We need the upright for the side frames of a pipe-joining press. It stands on a runner and carries the end of a top rail.

Take the middle of the runner's top face as datum. The runner is 140 mm square tube. The rail is 140 mm square tube too, with an 8 mm wall. It leaves the post horizontally, with its centreline 580 mm up and its top 650 mm up. Its end is not cut yet and can be trimmed to suit you.

The press cylinders load this corner with up to 23 kNm in the plane of the side frame. Plates and an 80 mm brace are welded to the post's sides, so these must be flat. The frame lives outdoors, is dragged through mud, and must not collect water at the corner. 180 a year.

The corner moment settles the section. A 140 mm square tube with an 8 mm wall has a section modulus of about 169 cm³, so 23 kNm gives 136 MPa. A 5 mm wall would give about 200 MPa. I take the 8 mm wall in S355, which also matches the rail wall for wall at the weld.

The foot is sawn square and stands flush on the runner. The top is mitred at 45 degrees, from 510 mm on the short side to 650 mm on the long one, and 580 mm on the centreline. With the rail cut to match, the two tubes close each other and one weld runs right round. A butt joint would leave an open tube end that needs a cap.

Stock tube, two saw cuts, then welding and paint. The four flat sides take the plates and the brace anywhere.

CAD program (CadQuery, mm):

```python
"""Post."""

from math import radians, tan
import cadquery as cq

TUBE = 140
RAIL_WALL, RAIL_CORNER = 8, 12  # posts and rails take the cylinders' moment
RAIL_TOP = 790
POST_L = RAIL_TOP - 1.5 * TUBE
size = TUBE
length = POST_L
end = 45
wall = RAIL_WALL
corner = RAIL_CORNER

bore = (
    cq.Workplane("XY")
    .rect(size - 2 * wall, size - 2 * wall)
    .extrude(length + size)
    .edges("|Z")
    .fillet(corner - wall)
)

rise = size * tan(radians(end))
mitre = (
    cq.Workplane("XZ")
    .polyline([
        (-size, length - rise),
        (size, length + rise),
        (size, length + 2 * size),
        (-size, length + 2 * size),
    ])
    .close()
    .extrude(size, both=True)
)

tube = (
    cq.Workplane("XY")
    .rect(size, size)
    .extrude(length + size)
    .edges("|Z")
    .fillet(corner)
    .cut(bore)
    .cut(mitre)
)

result = tube
```
